- Joins an electric motor to a hydraulic pump under water and encloses their coupling in oil, kept 0.7 bar above the sea.
- Datum: motor face, z = 0. The shafts lie level, and x points up.
- Motor: spigot 160 mm across and 9 high, six M12 threads on a 262 mm circle, one of them at the top, shaft end at z = 80.
- Pump: 160 mm pilot, 9 long, four holes for M16 on a 200 mm circle, at 45° to the vertical. Its shaft reaches 80 mm out of its flange.
- The shaft ends need 10 mm between them. The coupling is 124 mm across.
- Torque 400 N·m, 800 at peak. The 80 kg pump is carried by this part alone.
- One M10 oil connection, and one M10 vent for filling.
- Six a year.

The two shafts and their gap fix the length: 80 + 10 + 80 = 170 mm. The pilots fix the bore at 160 mm, which leaves 18 mm round the coupling.

Both ends must be concentric, so the part is turned, from 6061 hollow bar, and anodised. At each mouth a recess outside the spigot takes a 3 mm O-ring.

The wall follows from the pump's M16 threads, 32 mm deep in the end face. A body of 236 mm outside diameter leaves 10 mm of metal outside them and about 8 mm between thread and O-ring recess. That 38 mm wall is far more than the torque or the pump's weight needs.

At the motor end a flange of 290 mm diameter and 20 mm thickness takes the six M12 screws, whose heads clear the body. The oil connection and the vent are cross-drilled into the bore on one line, at z = 85 and 50. That line is the top of the bore, where the air gathers as it fills.

The part in OpenSCAD (millimetres):

```openscad
// Bell housing. Filled with oil; a 3 mm O-ring lies round each spigot.

$fn = 192;
eps = 0.01;

// ISO 3019-2 flange 160 B4, for M16
BELL_L = 170;
BELL_D = 290;
BELL_PCD = 262;
PUMP_PCD = 200;
PUMP_PILOT = 160;

BELL_R = 118;
BELL_PORT = 85;
BELL_VENT = 50;

M12_CLEAR = 13.5;
M16_PITCH = 2;

function polar(radius, angle) = [radius * cos(angle), radius * sin(angle)];

function bolt_circle(diameter, count, start = 0) =
    [for (k = [0 : count - 1]) polar(diameter / 2, start + 360 * k / count)];

// A blind thread, drilled three pitches deeper.
module tapped(d, pitch, depth) {
    core = (d - pitch) / 2;
    bottom = -depth - 3 * pitch;
    rotate_extrude()
        polygon([
            [0, eps], [d / 2, eps], [d / 2, -depth], [core, -depth],
            [core, bottom], [0, bottom - 0.6 * core]
        ]);
}

r = BELL_D / 2;
bore = PUMP_PILOT / 2;
mouth = [[bore, 2.85], [bore + 0.5, 2.35], [bore + 4.1, 2.35], [bore + 4.1, 0]];

module body() {
    rotate_extrude()
        polygon(concat(
            mouth,
            [
                [r - 1, 0], [r, 1], [r, 19], [r - 1, 20],
                [BELL_R + 2, 20], [BELL_R, 22],
                [BELL_R, BELL_L - 1], [BELL_R - 1, BELL_L]
            ],
            [for (i = [len(mouth) - 1 : -1 : 0]) [mouth[i][0], BELL_L - mouth[i][1]]]
        ));
}

difference() {
    body();

    for (z = [BELL_PORT, BELL_VENT])
        translate([0, 0, z])
            rotate([0, 90, 0])
                cylinder(r = 5, h = BELL_R + 1);

    for (p = bolt_circle(BELL_PCD, 6))
        translate([p[0], p[1], -1])
            cylinder(d = M12_CLEAR, h = 22);

    for (p = bolt_circle(PUMP_PCD, 4, 45))
        translate([p[0], p[1], BELL_L])
            tapped(16, M16_PITCH, 32);
}
```
